- Protects the controller on a walking robot's back, and serves as the handle: people lift the whole robot by it, 30 N.
- Datum: on the deck's top face, midway between the fixings; x rearward, mm. The robot's weight hangs at about x = -31.
- Fixings: M3 threads in the deck at (0, ±51.2) and (±58.6, ±47.6).
- Beneath it: a 96 × 68 board at deck level, centred at (-8, 0). Leads arch over its long edges, at y = ±38, up to 14 above the deck.
- The radio antenna at the board's rear edge needs 15 to any metal.
- Height: 45 over the deck at most, so that the robot's knees stay its highest points.
- The board gives off heat. Dry rooms; 500 a year.

A closed box would trap heat, so this is a crown on six legs with open gaps between them. It is laser-cut and folded from one 1.52 mm sheet of 5052.

The crown's underside is 29.6 mm over the deck, clear of the leads and nearly twice the distance the antenna needs. Each leg rises from the crown to a ridge, drops as a shield leaning out by 10°, and ends in a foot. That takes three bends a leg, and the ridges top out at 36.5 mm. The shields widen to 32 and 35 mm to cover more of the sides.

Lifting loads the front legs most, as the robot's weight hangs 31 mm ahead of the canopy's middle. With a stiff crown and six equal legs, each front leg takes 30 / 6 + 30 × 31 / (4 × 58.6) = 9 N, each middle leg 5 N and each rear leg 1 N. At the narrowest root, 24 mm wide, 9 N × 34 mm gives about 33 MPa, which is little for this sheet.

Three bends lie between the crown and each screw, and their errors add up. The foot holes are therefore 4 mm for M3. The crown also has a 14 mm hole and two slots.

Square laser-cut edges can cut the fingers that lift the robot. All edges are therefore deburred and rounded to about 0.5 mm on both faces while the blank is flat; then the part is folded and anodised. The six foot holes are only deburred: an M3 button head, 5.7 mm wide, overlaps a 4 mm hole by 0.85 mm all round, and rounding would leave it 0.35 mm.

CAD program (CadQuery, mm):

```python
"""Canopy."""

import math
import cadquery as cq

THIN = 1.52
M3_WIDE = 4  # where several bends lie between two screws
CORNER_R = 1.5
CROWN_H = 29.6
SHIELD_LEAN = 10
SHOULDER = 8
MIDDLE_WING = dict(root=(0, 20), heading=90, root_w=40, rise=20, length=15, knee_w=24.5, shield_w=36)
CORNER_WING = dict(root=(46, 16.5), heading=68, root_w=24, rise=17, length=17.5, knee_w=16, shield_w=33)
TAB_W, TAB_L, TAB_HOLE = 15, 11, 5.5
CROWN_HOLE, CROWN_SLOTS = 14, [(26, 25, 5), (44, 11, 4)]  # place, length, width


def sin(angle):
    return math.sin(math.radians(angle))


def cos(angle):
    return math.cos(math.radians(angle))


def flange(edge, angle):
    """The place of a flange that is bent off a sheet at an edge; its x runs on from the end of the bend. A positive angle folds up."""
    centre = 2 * THIN if angle > 0 else -THIN
    return edge * cq.Location((0, 0, centre), (0, 1, 0), -angle) * cq.Location((0, 0, -centre))


def bend(edge, angle, width):
    """The solid of that bend."""
    centre, way = (2 * THIN, -1) if angle > 0 else (-THIN, 1)
    section = cq.Workplane("YZ").moveTo(0, THIN / 2).rect(width, THIN)
    return section.revolve(abs(angle), (0, centre), (way, centre)).val().moved(edge)


def taper(*rows):
    """An outline that is symmetric about x, from rows of place and width."""
    return [(x, -w / 2) for x, w in rows] + [(x, w / 2) for x, w in rows[::-1]]


def leg(wing):
    """One leg of the canopy: roof, shield and foot, each with the bend that leads to it."""
    root = cq.Location((*wing["root"], CROWN_H), (0, 0, 1), wing["heading"])
    roof = flange(root, wing["rise"])
    knee = roof * cq.Location((wing["length"], 0, 0))
    knee_angle = SHIELD_LEAN - 90 - wing["rise"]
    shield = flange(knee, knee_angle)
    length = (shield.toTuple()[0][2] - 2 * THIN * (1 - sin(SHIELD_LEAN))) / cos(SHIELD_LEAN)
    ankle = shield * cq.Location((length, 0, 0))
    foot = flange(ankle, 90 - SHIELD_LEAN)

    roof_plate = (
        cq.Workplane()
        .polyline(taper((0, wing["root_w"]), (wing["length"], wing["knee_w"])))
        .close()
        .extrude(THIN)
    )
    shield_plate = (
        cq.Workplane()
        .polyline(taper((0, wing["knee_w"]), (SHOULDER, wing["shield_w"]), (length, TAB_W)))
        .close()
        .extrude(THIN)
        .edges("|Z")
        .edges("<Y or >Y")
        .fillet(2 * CORNER_R)
    )
    tab = (
        cq.Workplane()
        .box(TAB_L, TAB_W, THIN, centered=(False, True, False))
        .edges("|Z and >X")
        .fillet(TAB_W / 3)
        .pushPoints([(TAB_HOLE, 0)])
        .circle(M3_WIDE / 2)
        .cutThruAll()
    )
    return (
        cq.Workplane(obj=bend(root, wing["rise"], wing["root_w"]))
        .union(roof_plate.val().moved(roof))
        .union(bend(knee, knee_angle, wing["knee_w"]))
        .union(shield_plate.val().moved(shield))
        .union(bend(ankle, 90 - SHIELD_LEAN, TAB_W))
        .union(tab.val().moved(foot))
    )


ends = [
    (cq.Location((*w["root"], 0), (0, 0, 1), w["heading"]) * cq.Location((0, way * w["root_w"] / 2, 0))).toTuple()[0][:2]
    for w, way in ((CORNER_WING, -1), (CORNER_WING, 1), (MIDDLE_WING, -1))
]
half = ends + [(-x, y) for x, y in ends[::-1]]

# Edges are drawn square. On the flat blank all are rounded to 0.5, but the foot holes only deburred
crown = (
    cq.Workplane(origin=(0, 0, CROWN_H))
    .polyline(half + [(x, -y) for x, y in half[::-1]])
    .close()
    .extrude(THIN)
    .pushPoints([(0, 0)])
    .circle(CROWN_HOLE / 2)
    .cutThruAll()
)
for x, length, width in CROWN_SLOTS:
    crown = crown.pushPoints([(x, 0)]).slot2D(length, width, 90).cutThruAll()

corner = leg(CORNER_WING)
legs = leg(MIDDLE_WING).union(corner).union(corner.mirror("YZ"))
canopy = crown.union(legs).union(legs.mirror("XZ"))

result = canopy
```
